Inside the plastic ring around a robot cart's basket runs a steel hoop. This plate joins the hoop to the column, and carries a front rail and a tablet. Positions are x/y in mm from the drive axle's midpoint, with y rearward.

- Hoop: 20 mm square tube, outer radius 279 about 0/10, to be welded.
- Column flange below: M8 screws from above at ±50/-291 and ±99/-274.
- Rail on top: M4 screws from below at ±198.8/-208.1 and ±208.8/-220.6.
- Tablet posts on top, with M4 studs: ±20/-310 and ±20/-290.
- Cable bushing for a 16 mm hole in 6 mm plate: 0/-286.
- It fits inside the ring's shell: an oval of 584 x 642 about 0/-18, end arcs of radius 283, wall 3.
- Load at the column: 160 N m. Indoors; 100 a year.

All four neighbours meet at the front of the hoop, so a single flat plate there can locate them together, and one laser program sets every hole.

Its inner edge follows the hoop at radius 279, so the weld runs along the full joint. Its outer edge follows the shell 6 mm inside the outer surface: 3 mm for the wall and the rest for draft and fitting. At the middle this leaves a plate 64 mm wide.

It spans 50° to each side of straight ahead, seen from the hoop's centre. The rail's screws lie at 42°, so there is plate beyond them.

The material is S235, like any plain welded frame, and the bushing sets 6 mm. That thickness also gives the tablet posts' M4 threads more than eight pitches. The M8 holes are 9 mm and the rail's are 4.5 mm, for adjustment. It is powder coated after welding.

CAD program (FreeCAD, mm):

```python
"""Crescent. Welded to the front of the hoop; the spine, the rail and the tablet's foot are screwed to it."""

import math

import FreeCAD as App
import Part
from FreeCAD import Vector

SIDES = (-1, 1)
CLEAR = {3: 3.4, 4: 4.5, 5: 5.5, 6: 6.6, 8: 9}  # clearance holes


def cos(degrees):
    return math.cos(math.radians(degrees))


def sin(degrees):
    return math.sin(math.radians(degrees))


def around(radius, angle, centre_y):
    """x and y at that angle from straight ahead."""
    return radius * sin(angle), centre_y - radius * cos(angle)


def pairs(*points):
    """Each point on the left and on the right."""
    return [(side * x, *rest) for x, *rest in points for side in SIDES]


COLUMN_TOP_R = 283
RING_OVAL, RING_Y = (292, 321, COLUMN_TOP_R), -18
BASKET_Y = 10
PLATE_T = 6
HEAD_SCREWS = pairs((50, -291), (99, -274))
HOOP_R, HOOP = 269, 20
CRESCENT_HALF, CRESCENT_INSET, LOOM_AT, LOOM_D = 50, 6, (0, -286), 16
RAIL_Y = -374
RAIL_BENDS, RAIL_END = [(446, 28.5), (50, 100)], 55  # radius and angle from the middle out; straight end
RAIL_SCREWS = (8, 24)
FOOT_SCREWS = pairs((20, -310), (20, -290))


def holes(d, places):
    return [Part.makeCylinder(d / 2, PLATE_T, Vector(x, y, 0)) for x, y in places]


def rail_end(back):
    x, y, way = 0, RAIL_Y, 0
    for radius, angle in RAIL_BENDS:
        x += radius * (sin(way + angle) - sin(way))
        y += radius * (cos(way) - cos(way + angle))
        way += angle
    return x + (RAIL_END - back) * cos(way), y + (RAIL_END - back) * sin(way)


def rail_screws():
    return pairs(*map(rail_end, RAIL_SCREWS))


# Within the crescent's angle the ring's oval is just its front end arc
_, half_l, end_r = RING_OVAL
front = Part.makeCylinder(end_r - CRESCENT_INSET, PLATE_T, Vector(0, RING_Y - (half_l - end_r), 0))

corners = [(0, BASKET_Y), around(600, -CRESCENT_HALF, BASKET_Y), around(600, CRESCENT_HALF, BASKET_Y)]
outline = Part.makePolygon([Vector(x, y, 0) for x, y in corners + corners[:1]])
wedge = Part.Face(outline).extrude(Vector(0, 0, PLATE_T))

cutters = [Part.makeCylinder(HOOP_R + HOOP / 2, PLATE_T, Vector(0, BASKET_Y, 0))]
for d, places in ((CLEAR[8], HEAD_SCREWS), (4, FOOT_SCREWS), (CLEAR[4], rail_screws()), (LOOM_D, [LOOM_AT])):
    cutters += holes(d, places)

crescent = front.common(wedge).cut(cutters)

result = crescent
Part.show(result)
```
